The inlet housing of a suction pool cleaner leads 6 m³/h from the foot into a slanted valve body and carries the machine. Measured from the disc's axis and the floor, it stands on a flat cover at z = 17.5 mm, within 73 mm radius, and takes four 3.5 mm screws from below on a 62 mm square, their tips at z = 25.5, and a 2.9 mm screw at x = 38 for a baffle whose top lies at z = 25.5; the valve body joins it 30 mm up a line that rises from (0, 35) toward −x at 45°, round a 72 × 33 mm waterway, and a wing piece slides in from +x on two barbed legs, 3 × 19 mm, 43.2 mm apart inside, lower edges at z = 28.9, barbs catching at x = −4; the legs spring from a wall at x = 34.2, and the wings' roots, 50.6 mm apart, lie at z = 60 to 63. It bears 100 N along the slanted line in chlorinated or salt water, must trap no air, and 20,000 are needed a year.

The housing joins an upright inlet to a slanted valve, so I make it a skirt with a leaning throat on its roof. ABS is moulded cleanly at 2.5 mm walls and takes solvent cement. One upright core forms skirt, throat and pilot holes; short side slides form the guides for the wings.

Four bosses hang from the roof and take 8 mm of each screw. Its point uses up about 3 mm, which leaves 5 mm of full thread. The pull's upward part is 71 N. Even on one screw that is 71 / (π × 3.5 × 5) = 1.3 MPa in shear.

At the slanted joint, tongues on the side walls reach 12 mm into the valve body, so the cement works in shear.

Each leg's barb drops behind a catch undercut by 8°, so a pull draws it in. Rails with flared mouths hold the legs down, and cheeks and shoulders take side knocks. Four 5 mm vents in the skirt's roof let the air out.

The part in FreeCAD (millimetres):

```python
"""Inlet housing."""

import math
import FreeCAD as App
import Part
from FreeCAD import Vector

WALL = 2.5
DRAFT = 1.0
CORE_DRAFT = 0.6
LEAN = 45
AXIS_Z = 35
DISC_R = 225
SCREW_PITCH, SCREW_SEAT_Z = 62, 10.5
FOOT_SCREW = (3.5, 16, 6.6, 2.9)  # diameter, length, head diameter, head height
FOOT_WASHER = (11, 1)  # captive on the screw, ISO 10669 type L
FOOT_SHANK = FOOT_SCREW[1] - FOOT_WASHER[1]
BAFFLE_SCREW = (2.9, 9.5, 5.5, 2.4)
PILOT = 0.8
COVER_Z = 15
COVER_TOP = COVER_Z + WALL
FLOOD_D = 5
SKIRT_X, SKIRT_R, SKIRT_ROUND = -7, 66, 7
SKIRT_EDGE_Z, SKIRT_TOP_Z = 27.8, 29.2
CEILING_Z, BOSS_D, ROOT_ROUND = 25.5, 8, 1
JOINT_STATION, MOUTH_HALF, THROAT_HALF, THROAT_ANGLE = 30, 36, 16.6, -68
LAP_X = (-31, 28)
LAP_H = 12
LAP_T = 1.35
VENTS, VENT_R = 4, 54
CATCH_X, CATCH_TOP, CATCH_HALF, CATCH_T, HOOK_ANGLE = -4, 45, 21.4, 4, 8
RAIL_X, RAIL_HALF, RAIL_MOUTH = (CATCH_X + 1, 17), 24, (6, 2.5)  # length and rise of the mouth
CHEEK_X, GUIDE_LEAD, GUIDE_PLAY = 20, (4, 1), 0.2
SHOULDER_END, SHOULDER_Z = 12, (59.8, 63.4)
BAFFLE_Z = CEILING_Z - WALL
BAFFLE_SCREW_X, BAFFLE_BOSS_D, BAFFLE_BOSS_Z = 38, 7, 35.5
WING_Y = (25.3, 156, 160)  # root, start of the turned-down lip, tip
LEG_Z = (28.9, 48)
BALLAST_D = 28
BALLAST_AT = (51, 50)
BALLAST_PLAY = 0.2


def tan(degrees):
    return math.tan(math.radians(degrees))


def sin(degrees):
    return math.sin(math.radians(degrees))


def cos(degrees):
    return math.cos(math.radians(degrees))


def polar(point, length, angle):
    return point[0] + length * cos(angle), point[1] + length * sin(angle)


def along(offset, station):
    """x, z of a place beside the slanted line, station up it from (0, AXIS_Z)."""
    return polar(polar((0, AXIS_Z), station, 180 - LEAN), offset, 90 - LEAN)


def meet(p, a, q, b):
    """Where the line through p with heading a crosses that through q with heading b."""
    return polar(p, ((q[0] - p[0]) * sin(b) - (q[1] - p[1]) * cos(b)) / sin(b - a), a)


TUBES = App.Placement(Vector(0, 0, AXIS_Z), App.Rotation(Vector(0, 1, 0), LEAN - 90))
SCREW_PLACES = [(x * SCREW_PITCH / 2, y * SCREW_PITCH / 2) for x in (1, -1) for y in (1, -1)]


def upright(points, y=0.0):
    """A closed wire through points of (x, z)."""
    return Part.makePolygon([Vector(p[0], y, p[1]) for p in [*points, points[0]]])


def level(points, z=0.0):
    """A closed wire through points of (x, y)."""
    return Part.makePolygon([Vector(p[0], p[1], z) for p in [*points, points[0]]])


def inset(points, d):
    """A counterclockwise outline with all its sides moved in by d."""
    headings = [math.degrees(math.atan2(q[1] - p[1], q[0] - p[0])) for p, q in zip(points, points[1:] + points[:1])]
    return [
        meet(polar(p, d, a + 90), a, polar(p, d, b + 90), b)
        for p, a, b in zip(points, headings[-1:] + headings[:-1], headings)
    ]


def turned(*points):
    """The solid that a half section of (radius, height) sweeps about z; a third number rounds that corner."""
    corners = [Vector(p[0], 0, p[1]) for p in points]
    edges, end = [], corners[0]
    for i in range(1, len(points)):
        corner = corners[i]
        if len(points[i]) > 2:
            r = points[i][2]
            u = (corners[i - 1] - corner).normalize()
            v = (corners[i + 1] - corner).normalize()
            half = u.getAngle(v) / 2
            reach = r / math.tan(half)
            first, last = corner + u * reach, corner + v * reach
            middle = corner + (u + v).normalize() * (r / math.sin(half) - r)
            edges.append(Part.LineSegment(end, first).toShape())
            edges.append(Part.Arc(first, middle, last).toShape())
            end = last
        else:
            edges.append(Part.LineSegment(end, corner).toShape())
            end = corner
    edges.append(Part.LineSegment(end, corners[0]).toShape())
    return Part.Face(Part.Wire(edges)).revolve(Vector(0, 0, 0), Vector(0, 0, 1), 360)


def peg(d, z0, z1, draft=DRAFT):
    """A round that is d across at z0 and narrows up to z1."""
    return Part.makeCone(d / 2, d / 2 - (z1 - z0) * tan(draft), z1 - z0, Vector(0, 0, z0))


def boss(d, z0, z1, draft=DRAFT):
    """A peg that grows out of a wall at z0 with a rounded root."""
    sunk, flare = z0 - math.copysign(0.5, z1 - z0), d / 2 + ROOT_ROUND + 0.1
    return turned((0, sunk), (flare, sunk), (flare, z0), (d / 2, z0, ROOT_ROUND), (d / 2 - abs(z1 - z0) * tan(draft), z1), (0, z1))


def slab(points, half):
    """A side outline drawn out straight to both sides of the middle plane."""
    return Part.Face(upright(points, -half)).extrude(Vector(0, 2 * half, 0))


def rib(points, half, draft):
    """A side outline drawn out to both sides of the middle plane, with draft."""
    end = inset(points, half * tan(draft))
    return Part.makeLoft([upright(end, -half), upright(points), upright(end, half)], True, True)


def bar(rows):
    """A long bar along x whose half width is given at some heights: rows of (z, half width)."""
    points = [Vector(-2 * DISC_R, y, z) for z, y in both_sides(rows)]
    return Part.Face(Part.makePolygon([*points, points[0]])).extrude(Vector(4 * DISC_R, 0, 0))


def oblong(x0, x1, y0, y1):
    return [(x0, y0), (x1, y0), (x1, y1), (x0, y1)]


def both_sides(points):
    """The closed outline of which points give the +y half."""
    return [*points, *[(p[0], -p[1]) for p in reversed(points)]]


def throat_outline(wall, top=0.0):
    """Side outline of the inlet's throat, wall outside its waterway; top carries it on into the valve body."""
    back, front = along(-MOUTH_HALF - wall, JOINT_STATION), along(MOUTH_HALF + wall, JOINT_STATION)
    low = CEILING_Z - 1
    return [meet(back, 90 - DRAFT, (0, low), 0), meet(front, THROAT_ANGLE, (0, low), 0), polar(front, -top, THROAT_ANGLE), polar(back, top, 90 - DRAFT)]


def throat(wall, top=0.0):
    high = along(MOUTH_HALF, JOINT_STATION)[1]
    sides = [(z, THROAT_HALF + wall + (high - z) * tan(CORE_DRAFT)) for z in (0, 2 * high)]
    return slab(throat_outline(wall, top), 2 * THROAT_HALF).common(bar(sides))


def lap(play):
    """Outside of the tongues on the inlet's side walls, in the valve body's frame. They put the cement in shear."""
    low, top, half = JOINT_STATION - 1, JOINT_STATION + LAP_H + play, THROAT_HALF + LAP_T + play
    tongues = slab([(LAP_X[0] - 2 * play, low), (LAP_X[1] + play, low), (LAP_X[1] - 1 + play, top), (LAP_X[0] + LAP_H + 2 - play, top)], 2 * half)
    return tongues.common(bar([(low, half), (top, half - (top - low) * tan(DRAFT))]))


def wing_guides():
    """Guides for the wing adapter on both sides of the throat. Cheeks and shoulders take the knocks from the side, so that none springs a leg."""
    foot, middle, flare_x = CEILING_Z + 1, (LEG_Z[0] + CATCH_TOP) / 2, RAIL_X[1] - RAIL_MOUTH[0]
    front, face, back, shoulder = CRADLE_BACK - 0.3, CATCH_HALF + GUIDE_PLAY, THROAT_HALF + WALL - 0.4, WING_Y[0] - GUIDE_PLAY
    # each barb rides along a rib and drops behind an undercut catch; the leg's root then bears on a cheek, whose end is the stop
    plan = [(CATCH_X + (face - back) * tan(HOOK_ANGLE), back), (front, back), (front, face - GUIDE_LEAD[1]), (front - GUIDE_LEAD[0], face), (CATCH_X, face)]
    catch = Part.makeLoft([level(plan, foot), level(inset(plan, (CATCH_TOP - foot) * tan(CORE_DRAFT)), CATCH_TOP)], True, True)
    for side in (1, -1):
        near, far = middle + side * WALL / 2, middle + side * (middle - foot + 1)
        catch = catch.cut(slab([(CATCH_X + 2 * CATCH_T, near), (CHEEK_X - CATCH_T, near), (CHEEK_X, far), (CATCH_X + CATCH_T, far)], face + 1))
    # the wings' roots bear on two shoulders
    plan = both_sides([(CATCH_X, shoulder + 1), (SHOULDER_END - 2 * GUIDE_LEAD[0], shoulder + 1), (SHOULDER_END, THROAT_HALF + WALL + 1)])
    shoulders = rib(oblong(RAIL_X[0], SHOULDER_END, *SHOULDER_Z), shoulder, CORE_DRAFT)
    shoulders = shoulders.common(Part.Face(level(plan)).extrude(Vector(0, 0, 2 * SHOULDER_Z[1])))
    # the legs run under two rails with flared mouths
    low, high = LEG_Z[1], LEG_Z[1] + RAIL_MOUTH[1]
    rails = rib([(RAIL_X[0], low), (flare_x, low), (RAIL_X[1], high), (RAIL_X[1], high + WALL + 0.4), (flare_x, low + WALL + 0.4), (RAIL_X[0], low + WALL + 0.4)], RAIL_HALF, CORE_DRAFT)
    return [catch, catch.mirror(Vector(0, 0, 0), Vector(0, 1, 0)), shoulders, rails]


CRADLE_R = BALLAST_D / 2 + BALLAST_PLAY
CRADLE_BACK = BALLAST_AT[0] - CRADLE_R - WALL

# The core of skirt and throat draws upright and the valve body's aslant, so they are a moulding of their own
skirt_place = Vector(SKIRT_X, 0, 0)
baffle_place = Vector(BAFFLE_SCREW_X, 0, 0)
skirt = turned((0, COVER_TOP), (SKIRT_R, COVER_TOP), (SKIRT_R - 0.7, SKIRT_EDGE_Z, SKIRT_ROUND), (0, SKIRT_TOP_Z))
housing = skirt.translated(skirt_place).fuse([
    throat(WALL),
    lap(0).transformed(TUBES.toMatrix()),
    *wing_guides(),
    peg(BAFFLE_BOSS_D, CEILING_Z, BAFFLE_BOSS_Z).translated(baffle_place),
])

core = turned((0, 0), (SKIRT_R - WALL + 0.8, 0), (SKIRT_R - WALL - 0.6, CEILING_Z, SKIRT_ROUND - WALL), (0, CEILING_Z))
housing = housing.cut(core.translated(skirt_place))
# vents in the roof let the air out, which would upset the trim
vent = peg(FLOOD_D, CEILING_Z, SKIRT_TOP_Z)
housing = housing.cut([vent.translated(Vector(*polar((SKIRT_X, 0), VENT_R, i * 360 / VENTS), 0)) for i in range(VENTS)])
housing = housing.cut(throat(0, 2 * LAP_H))

screw_boss = boss(BOSS_D + 0.2, CEILING_Z, COVER_TOP)
screw_pilot = peg(PILOT * FOOT_SCREW[0] + 0.1, COVER_TOP, SCREW_SEAT_Z + FOOT_SHANK + 1, CORE_DRAFT)
housing = housing.fuse([screw_boss.translated(Vector(x, y, 0)) for x, y in SCREW_PLACES])
housing = housing.cut([screw_pilot.translated(Vector(x, y, 0)) for x, y in SCREW_PLACES])
baffle_pilot = peg(PILOT * BAFFLE_SCREW[0] + 0.05, CEILING_Z, BAFFLE_Z + BAFFLE_SCREW[1] + 1, CORE_DRAFT)
housing = housing.cut(baffle_pilot.translated(baffle_place))

result = housing.removeSplitter()
Part.show(result)
```
